We need a clear pane behind the opening in a barn robot's stainless lid, 300 a year. Put the datum at the opening's centre, u down the slope and v across.

The opening is 150 mm in u and 170 mm in v, with 15 mm corners. Eight M5 studs, 15 mm long, stand on the sheet's inner face: at u ±89 with v −80, 0 and 80, and at u 0 with v ±99. A flat gasket lies between sheet and pane, and rings on the studs hold that gap at 1.5 mm. A display's face is 8 mm behind the sheet's inner face, so pane and gap together must stay under that.

The display has to be readable and its radio must get through. Cows knock the lid, it is hosed down, and it sees −20 to +40 °C.

Cows rule out glass and acrylic, which crack; polycarbonate takes the knocks and lets the radio through. The pane is 4 mm thick. With the 1.5 mm gap it ends 5.5 mm behind the sheet, 2.5 mm short of the display. That is too little for a knock: about 300 N on its middle bends the pane by those 2.5 mm even with its edges held fast, and it strikes the display. The designer of the display's stand is therefore asked to set the display 10 mm farther back, 18 mm behind the sheet. That leaves 12.5 mm, and 500 N bends the pane 10 mm at most, with its edges merely resting. The pane itself stays the same.

It measures 202 by 222 mm, a lap of 26 mm all round the opening. That gives the gasket a broad seat and puts each stud's hole 12 mm from the edge. The corners are rounded at 15 mm.

The eight holes are 6 mm for 5 mm studs. Over 60 °C polycarbonate moves about 0.7 mm more than the steel across the 239 mm between the farthest studs, or 0.4 mm at each, and the holes leave 0.5 mm. Tight holes would start cracks.

Outline and holes are milled from sheet in one clamping, with the protective film left on so that the faces stay clear.

The part in CadQuery (millimetres):

```python
"""Window pane."""

import cadquery as cq

WINDOW_W = 170
WINDOW_L = 150
WINDOW_R = 15
PANE_T = 4
PANE_LAP = 26
PANE_STUDS = [(u, v) for u in (-89, 89) for v in (-80, 0, 80)] + [(0, -99), (0, 99)]

result = (
    cq.Workplane("XY")
    .rect(WINDOW_L + 2 * PANE_LAP, WINDOW_W + 2 * PANE_LAP)
    .extrude(PANE_T)
    .edges("|Z")
    .fillet(WINDOW_R)
    .faces(">Z")
    .workplane(origin=(0, 0, PANE_T))
    .pushPoints(PANE_STUDS)
    .hole(6)
)
```
